Down the back of a robot's left upper arm runs a 4 mm lead that must be held close to the arm while the arm twists. The arm is an aluminium tube, 68 mm outside. Measured from the flange at its upper end, the lead arrives on the back at 10 mm and has to turn toward the tube's inner side before 50 mm, to reach a plug in a window there between 42 and 64 mm. Its plugs are moulded on, so it can't be threaded through a closed hole. Slots in the tube leave 19 mm free to each side of the back's middle line. Nothing but the lead's light pull acts on the part. Fifty are needed a year.

A cover that is open toward the tube goes over the lead with its plugs on, so the tube itself closes the channel. The part is 12 mm wide, well inside the free band, and its underside follows the tube with 0.05 mm for adhesive.

The channel is 9 mm wide and about 6.5 mm high over the tube, so the 4 mm lead lies loose. It is open at the top, 10 mm from the flange, and ends at 48 mm. Over its last 20 mm the inner flank is cut away, and there the lead turns out toward its plug.

Below the channel the duct runs on solid to 88 mm while its height falls from 8 to 2.5 mm. That tail gives 40 × 12 = 480 mm² of bond, which the thin walls beside the channel can't. At 50 a year with next to no load, PA12 printed from powder makes the curved seat and the side opening without tools.

The part in build123d (millimetres):

```python
"""Left lead duct. Bonded on the tube's back. The shoulder's lead goes in at its top, and leaves by its inner flank for its plug.

z runs down the arm from the twist flange at the tube's upper end, x forward and y toward the tube's inner side."""

import math
from build123d import *

BOND = 0.05
ARM_DIA = 68
DUCT, DUCT_WIDTH = ((10, 9), (48, 8), (88, 2.5)), 12  # the lead's duct on the tube's back: from the twist flange, height


def polar(radius, angle, about=(0, 0)):
    return about[0] + radius * math.cos(math.radians(angle)), about[1] + radius * math.sin(math.radians(angle))


SIDE = Plane((0, 0, 0), x_dir=(1, 0, 0), z_dir=(0, -1, 0))  # sketches in x and z


def belt(*wheels):
    """The outline of a belt laid anticlockwise round wheels (x, y, radius). A negative radius is a hollow, 0 a corner."""
    runs = []
    for (x0, y0, r0), (x1, y1, r1) in zip(wheels, wheels[1:] + wheels[:1]):
        out = math.degrees(math.atan2(y1 - y0, x1 - x0) - math.acos((r0 - r1) / math.hypot(x1 - x0, y1 - y0)))
        runs.append((polar(r0, out, (x0, y0)), polar(r1, out, (x1, y1)), out))
    edges = []
    for (x, y, r), (_, arrive, a), (leave, end, b) in zip(wheels, runs[-1:] + runs, runs):
        if math.dist(arrive, leave) > 1e-6:
            half = (b - a) % 360 / 2 if r > 0 else -((a - b) % 360) / 2
            edges.append(Edge.make_three_point_arc(arrive, polar(r, a + half, (x, y)), leave))
        edges.append(Edge.make_line(leave, end))
    return Face(Wire(edges))


def outline(*corners):
    """A polygon through (x, y), or (x, y, radius) where the corner is round."""
    if sum(a[0] * b[1] - a[1] * b[0] for a, b in zip(corners, corners[1:] + corners[:1])) < 0:
        corners = corners[::-1]
    points, wheels = [Vector(c[:2]) for c in corners], []
    for before, p, after, corner in zip(points[-1:] + points, points, points[1:] + points[:1], corners):
        u, v, r = (before - p).normalized(), (after - p).normalized(), corner[2] if len(corner) > 2 else 0
        centre = p + (u + v) * (r / u.cross(v).length) if r else p
        wheels.append((centre.X, centre.Y, math.copysign(r, v.cross(u).Z)))
    return belt(*wheels)


def oblong(x0, x1, y0, y1, radius=0):
    return outline((x0, y0, radius), (x1, y0, radius), (x1, y1, radius), (x0, y1, radius))


def disc(radius, x=0, y=0):
    return Face(Wire.make_circle(radius, Plane((x, y, 0))))


def pad(sketch, start, end, plane=Plane.XY, mode=Mode.ADD):
    """Extrudes a sketch from start to end: along z on Plane.XY, along y on SIDE."""
    way = Vector(0, 1, 0) if plane is SIDE else plane.z_dir
    extrude(Pos(way * start) * plane.location * sketch, end - start, dir=way, mode=mode)


def pocket(sketch, start, end, plane=Plane.XY):
    pad(sketch, start, end, plane, Mode.SUBTRACT)


def other_hand(part):
    with BuildPart() as mirrored:
        add(part)
        mirror(about=Plane.XZ, mode=Mode.REPLACE)
    return mirrored.part


side = "left"

r, half, (start, high), (turn, _), (end, _) = ARM_DIA / 2, DUCT_WIDTH / 2, *DUCT
with BuildPart() as duct:
    pad(outline((2 - r, start), *((-r - rise, z, 1.5) for z, rise in DUCT), (2 - r, end)), -half, half, SIDE)
    pocket(oblong(2.5 - r - high, 0, 1.5 - half, half - 1.5, 1), start, turn)
    pocket(oblong(2.5 - r - high, 0, 0, half), turn - 20, turn)
    pocket(disc(r + BOND), start, end)

result = duct.part if side == "left" else other_hand(duct.part)
```
